The upper pivot of a servo's most heavily loaded intermediate gear needs a bearing in the aluminium cover. Measure from the ceiling of the gear room, upwards into the cover.

- Seat: milled hole, 2.60 mm across, 1.7 mm deep, blind.
- Pivot: hardened and ground steel, 1.475 mm across, reaching 1.53 mm in, with a 0.15 mm radius at its root, where it meets the gear's top face.
- The gear's top face lies 0.17 mm below the ceiling. It must not touch the aluminium, and should have 0.07 mm of end float.
- Running play 0.015 mm as fitted; more shows as free play at the horn.
- Side load 130 N for a second at stall, a quarter of that lasting, at up to 280 rpm, with grease.
- 10,000 pieces a year.

A hardened pivot under 130 N wants a bronze bearing. Over about 1.3 mm of contact the pressure is 130 / (1.475 x 1.3) = 68 MPa at stall, which phosphor bronze takes for a second at this low speed. The bush is turned from bar and its bore broached.

The outside is 2.63 mm, a 0.03 mm press in a seat that is milled and so less exact than a reamed one. Pressing narrows the bore by about 0.01 mm. I therefore make it 1.50 mm, which closes to 1.49 mm and leaves 0.015 mm round the pivot.

It is 1.8 mm long in a 1.7 mm seat. The 0.1 mm that stands proud is the thrust face: it keeps the gear off the ceiling and is set for the 0.07 mm of float. A 0.1 mm chamfer on the outside leads the bush into its seat.

The bore's chamfer at the thrust face is larger, 0.2 mm, because the radius at the pivot's root is 0.15 mm. With a chamfer of 0.1 mm and the pivot pressed to one side, the bore's edge would meet that radius 0.05 mm too soon, and only 0.02 mm of float would be free. At 0.2 mm the edge stays 0.05 mm clear of the radius even when the gear touches the thrust face, so all 0.07 mm is free.

The part in build123d (millimetres):

```python
"""Upper bush. Origin: the end that seats in the cover; the thrust face is on top."""

from collections import namedtuple
from build123d import *

EDGE_BREAK = 0.1
Bush = namedtuple("Bush", "bore seat outside length")
UPPER_BUSH = Bush(1.5, 2.6, 2.63, 1.7)
UPPER_BUSH_PROUD = 0.1  # keeps the pinion off the ceiling
BORE_CHAMFER = 0.2  # at the thrust face; clears the 0.15 radius at the pivot's root
UP = (Align.CENTER, Align.CENTER, Align.MIN)


def rim(part, z, radius):
    """The round edges of that radius at height z."""
    return [e for e in part.edges().filter_by(GeomType.CIRCLE) if abs(e.radius - radius) < 1e-4 and abs(e.arc_center.Z - z) < 1e-4]


length, outer_r = UPPER_BUSH.length + UPPER_BUSH_PROUD, UPPER_BUSH.outside / 2
with BuildPart() as bush:
    Cylinder(outer_r, length, align=UP)
    Hole(UPPER_BUSH.bore / 2)
    chamfer(rim(bush, 0, outer_r), EDGE_BREAK)
    chamfer(rim(bush, length, UPPER_BUSH.bore / 2), BORE_CHAMFER)

result = bush.part
```
